A welding cable passes through the middle of a robot's roll drive, where a pulley and a hollow input shaft spin round it at up to 3,400 rpm. The part keeps the cable off them. Levels are in mm along the roll axis, forward positive, from the point above the elbow axis.

- Pulley bore 48, from −64 to −51; input shaft bore 50, from −51 to −8.5.
- The slow output has a bore of 50 up to +5, then a recess of 56 up to +8. A steel shaft with a 44.2 bore is screwed on there and closes the recess at +8.
- The drive's rear cover has a hole of 49 or more, whose outer face is at −70.
- The cable is 20 across and its end fitting 22; leave at least 40 clear.
- The part may turn with the output, ±150°.
- 1,500 a year.

The slow output is the right thing to hold on to, because it turns only slowly against the cable. A flange of 55.6 mm, 2.9 mm thick, lies loosely in the recess and is trapped when the shaft is screwed on. No fastener is needed.

Acetal needs that play, 0.4 mm across and 0.1 mm in thickness. A close fit with 0.02 mm across would be taken up by 4 °C of warming, and a flange meant to fill the 3 mm would, if slightly over, hold the steel shaft off its seat. The tube can shift and tilt by about 0.3 mm at the pulley, which leaves 0.7 mm there.

From there the tube runs back to −70, through shaft and pulley and into the cover's hole, so the cable never meets a spinning edge. It is 46 mm outside, which when centred leaves 1 mm all round in the pulley, the tightest place. The bore is 42 mm and the wall 2 mm.

I turn it from acetal tube. The cable slides on acetal without wearing its jacket, and a brush against the pulley would do no harm to the metal. All outside corners have a 0.5 mm chamfer.

The part in build123d (millimetres):

```python
"""Guide tube."""

from collections import namedtuple
from build123d import *

PLAY, END_PLAY = 0.4, 0.1  # of the flange, across and in thickness: acetal grows with warmth, and must not hold the shaft off its seat
PASSAGE = 42
PIPE_START = 8
Turned = namedtuple("Turned", "outside inside edge", defaults=[(), 0.4])
GUIDE_TUBE = Turned([(46, -70, 5), (56 - PLAY, 5, PIPE_START - END_PLAY)], [(PASSAGE, -70, PIPE_START - END_PLAY)], 0.5)


def profile(piece):
    """The half section (radius, z) of a turned piece, with a chamfer on each outside corner."""
    inside = [(d / 2, z) for d, *ends in piece.inside for z in ends] or [(0, piece.outside[0][1]), (0, piece.outside[-1][2])]
    corners, points = [Vector(p) for p in [(d / 2, z) for d, *ends in piece.outside for z in ends] + inside[::-1]], []
    for a, b, c in zip(corners[-1:] + corners, corners, corners[1:] + corners[:1]):
        outer = b.X and (b - a).cross(c - b).Z > 0
        points += [b + (p - b).normalized() * piece.edge for p in (a, c)] if outer else [b]
    return [(p.X, p.Y) for p in points]


def revolved(points):
    with BuildSketch(Plane.XZ) as half:
        Polygon(*points, align=None)
    revolve(half.sketch, Axis.Z)


with BuildPart() as guide:
    revolved(profile(GUIDE_TUBE))

result = guide.part
```
